The right side wall of a small helicopter's engine bay ties engine, landing gear and nose together. Positions are (x aft of mast, height above ground), in mm.

- M4: upper frame (−175, −120, 56, 79; 409); strut bars (−190, −176, 73, 87; 268); nose rail (−182, −152, −122; 378.5); boom brace (87, 298).
- M5 engine plate: (−80.5, −18.5; 280), adjustable 0.8 mm fore and aft.
- 2.9 mm screws to the fan shroud: (−18, 380), (−91, 378).
- The fitted carburettor, x −127 to −86, height 314 to 358, must pass through.
- Throttle servo: output (20, 345), body 40.4 × 20 running forward, screws 49.5 × 10 apart, lead at its aft end.
- M6 stop switch (60, 298). Relay, M3: (16, 36; 302).
- Cables need tying near the front edge.
- Hard landing: 158 N up, shared by the two rear strut screws.
- Oily, shaking; 40 a year.

Everything bolts to one plane, so a flat plate does the job, and a router cuts its outline and holes in one setting. Phenolic laminate 3 mm thick is light, stands oil, and insulates the switch and relay. The landing load bears on two M4 screws with 158 / (2 × 4 × 3) = 6.6 MPa, which is low for the sheet.

The plate spans 291 × 154 mm, just enough to surround the outer holes. A 90 × 72 mm window with 8 mm corners lets the plate go on over the fitted carburettor and leaves room for fingers. The servo has its own window, 0.6 mm clear all round, with a round notch at the aft end for its lead.

The engine's two holes are slots, 0.8 mm longer than wide, so the engine can follow the gears when their mesh is set. Six spare 3.4 mm holes near the front edge take cable ties.

The model, in CadQuery:

```python
"""Lower frame right."""

import cadquery as cq

SIDES = (-1, 1)
CLEAR = {2: 2.4, 3: 3.4, 4: 4.5, 5: 5.5, 6: 6.6}
SERVO_CASE = (40.4, 20)
SERVO_AXIS = 10.1
SERVO_MID = SERVO_AXIS - SERVO_CASE[0] / 2
SERVO_PITCH, SERVO_NOTCH = (49.5, 10), (11.3, 4)  # screws, through the ears' eyelets; place and width of the notch that passes the lead
SERVO_HOLES = [(SERVO_MID + i * SERVO_PITCH[0] / 2, j * SERVO_PITCH[1] / 2) for i in SIDES for j in SIDES]
HORN_R = 18
BALL_STAND = 5
PLATE_T = 3
LOWER_OUTLINE = [(-197, 262, 4), (94, 262, 4), (94, 306, 6), (87, 320, 6), (87, 416, 4), (-184, 416, 4), (-190, 384, 6)]
FRAME_TIES = [(-175, 409), (-120, 409), (56, 409), (79, 409)]
KILL_SWITCH = (60, 298)
CUT_OFF_AT = (26, 302)
CUT_OFF_SCREW = 10
MODULE = 1
PINION_TEETH = 11
MAIN_TEETH = 88
CRANK_X = -MODULE * (PINION_TEETH + MAIN_TEETH) / 2
MESH_SLOT = 0.8
ENGINE_Z = 286
ENGINE_PLATE_T = 12
ENGINE_SIDE_BOLT = 31
THROTTLE_TOP = 358
SHROUD_SCREWS = [(-18, 380), (-91, 378)]
THROTTLE_SERVO = (20, THROTTLE_TOP + BALL_STAND - HORN_R)
STRUTS_X = (-183, 80)
STRUT_BAR_SCREW = 7
STRUT_BAR_Z = 268
BRIGHT_FOOT = (87, 298)
RAIL_TOP = 388
RAIL = (6.35, 19.05)
RAIL_BOLTS_X = (-182, -152, -122)
RAIL_Z = RAIL_TOP - RAIL[1] / 2


def outline(*corners):
    """A plate with corners (x, y, radius)."""
    plate = cq.Workplane("XY").polyline([corner[:2] for corner in corners]).close().extrude(PLATE_T)
    for x, y, radius in corners:
        plate = plate.edges(cq.selectors.NearestToPointSelector((x, y, PLATE_T / 2))).fillet(radius)
    return plate


def servo_cutout(x, y):
    """Window, lead notch and ear holes of a standard servo whose output stands at (x, y)."""
    return (
        cq.Workplane("XY", origin=(x, y, 0))
        .moveTo(SERVO_MID, 0)
        .rect(SERVO_CASE[0] + 1.2, SERVO_CASE[1] + 1.2)
        .extrude(PLATE_T)
        .edges("|Z")
        .fillet(1.7)
        .moveTo(SERVO_NOTCH[0], 0)
        .circle(SERVO_NOTCH[1] / 2)
        .extrude(PLATE_T)
        .pushPoints(SERVO_HOLES)
        .circle(CLEAR[3] / 2)
        .extrude(PLATE_T)
    )


CUT_OFF_HOLES = [(CUT_OFF_AT[0] + s * CUT_OFF_SCREW, CUT_OFF_AT[1]) for s in SIDES]
STRUT_BAR_HOLES = [(x + s * STRUT_BAR_SCREW, STRUT_BAR_Z) for x in STRUTS_X for s in SIDES]
ENGINE_HOLES = [(CRANK_X + s * ENGINE_SIDE_BOLT, ENGINE_Z - ENGINE_PLATE_T / 2) for s in SIDES]
RAIL_HOLES = [(x, RAIL_Z) for x in RAIL_BOLTS_X]
window = [(-150, 296, 8), (-60, 296, 8), (-60, 368, 8), (-150, 368, 8)]

frame = (
    outline(*LOWER_OUTLINE)
    .cut(outline(*window))
    .pushPoints(SHROUD_SCREWS)
    .circle(CLEAR[3] / 2)
    .cutBlind(PLATE_T)
    .pushPoints([(-178, z) for z in range(312, 360, 9)])  # spare holes, for cable ties
    .circle(CLEAR[3] / 2)
    .cutBlind(PLATE_T)
    .pushPoints([*FRAME_TIES, *STRUT_BAR_HOLES, *RAIL_HOLES, BRIGHT_FOOT])
    .circle(CLEAR[4] / 2)
    .cutBlind(PLATE_T)
    .pushPoints(ENGINE_HOLES)  # the engine follows the pinion
    .slot2D(MESH_SLOT + CLEAR[5], CLEAR[5])
    .cutBlind(PLATE_T)
    .pushPoints([KILL_SWITCH])
    .circle(6.2 / 2)
    .cutBlind(PLATE_T)
    .pushPoints(CUT_OFF_HOLES)
    .circle(CLEAR[3] / 2)
    .cutBlind(PLATE_T)
    .cut(servo_cutout(*THROTTLE_SERVO))
)

result = frame
```
